This piece carries the magnets of a six-pole servo rotor and closes their flux. It is shrunk onto a steel shaft with a 50.06 mm seat and passes 65 Nm at peak, up to 3000 rpm.

Twenty-four ferrite arcs are glued to it in four rows of six. Each arc spans 54 degrees, is 40 mm long with its glue, and has an inner radius of 41.05 mm. Counting from the front end, rows three and four are turned 5 degrees against rows one and two. The arcs must hold their pitch while the glue cures, and whatever holds them has to stay below a radius of 49 mm, because a band is wound over the magnets at 49.5 mm. We build 2,000 rotors a year.

The magnets' field stands still relative to the core, so it can be solid steel instead of laminations. S355 tube, turned to 82 mm outside and 160 mm long, leaves 0.05 mm for glue and 16 mm of back iron.

The 50 mm bore has 0.06 mm of interference. That gives about 210,000 x 0.06 / 100 x (1 - 50²/82²) = 79 MPa of pressure. At a friction of 0.12 it holds nearly 6,000 Nm, so no key is needed.

For the pitch, each 6 degree gap between arcs gets a 4 mm spring pin in a hole 6 mm deep, at the middle of the row. The gap is 4.3 mm wide at the core's surface, so the pin nearly fills it. A 10 mm pin stands 4 mm proud, to a radius of 45 mm, well under the band. The 24 holes follow the 5 degree step, so the skew is built in by the drilling jig and not by the person gluing.

The part in FreeCAD (millimetres):

```python
"""Rotor core."""

import FreeCAD as App
import Part
from FreeCAD import Vector

SHEET, SHEETS = 0.5, 320
STACK_L = SHEET * SHEETS
CORE_D = 82
CORE_BORE = 50
CORE_EDGE = 0.8
POLES, ROWS, MAGNET_ARC, SKEW = 6, 4, 54, 5
POLE_PIN, POLE_PIN_DEPTH = (4, 10), 6  # one in each gap of each row: they set the poles' pitch and the skew


def ring(bore, outside, z0, z1, edge):
    """A ring, with its edges broken."""
    base, height = Vector(0, 0, z0), z1 - z0
    body = Part.makeCylinder(outside / 2, height, base).cut(Part.makeCylinder(bore / 2, height, base))
    return body.makeChamfer(edge, [e for e in body.Edges if isinstance(e.Curve, Part.Circle)])


MAGNET_L, POLE_GAP = STACK_L / ROWS, 360 / POLES - MAGNET_ARC
MAGNET_SEATS = [(row * MAGNET_L, 360 * pole / POLES + SKEW * (row >= ROWS / 2)) for row in range(ROWS) for pole in range(POLES)]

pole_holes = []
for z, angle in MAGNET_SEATS:
    hole = Part.makeCylinder(POLE_PIN[0] / 2, POLE_PIN_DEPTH, Vector(CORE_D / 2, 0, z + MAGNET_L / 2), Vector(-1, 0, 0))
    hole.rotate(Vector(0, 0, 0), Vector(0, 0, 1), angle - POLE_GAP / 2)
    pole_holes.append(hole)

core = ring(CORE_BORE, CORE_D, 0, STACK_L, CORE_EDGE).cut(pole_holes)

result = core
Part.show(result)
```
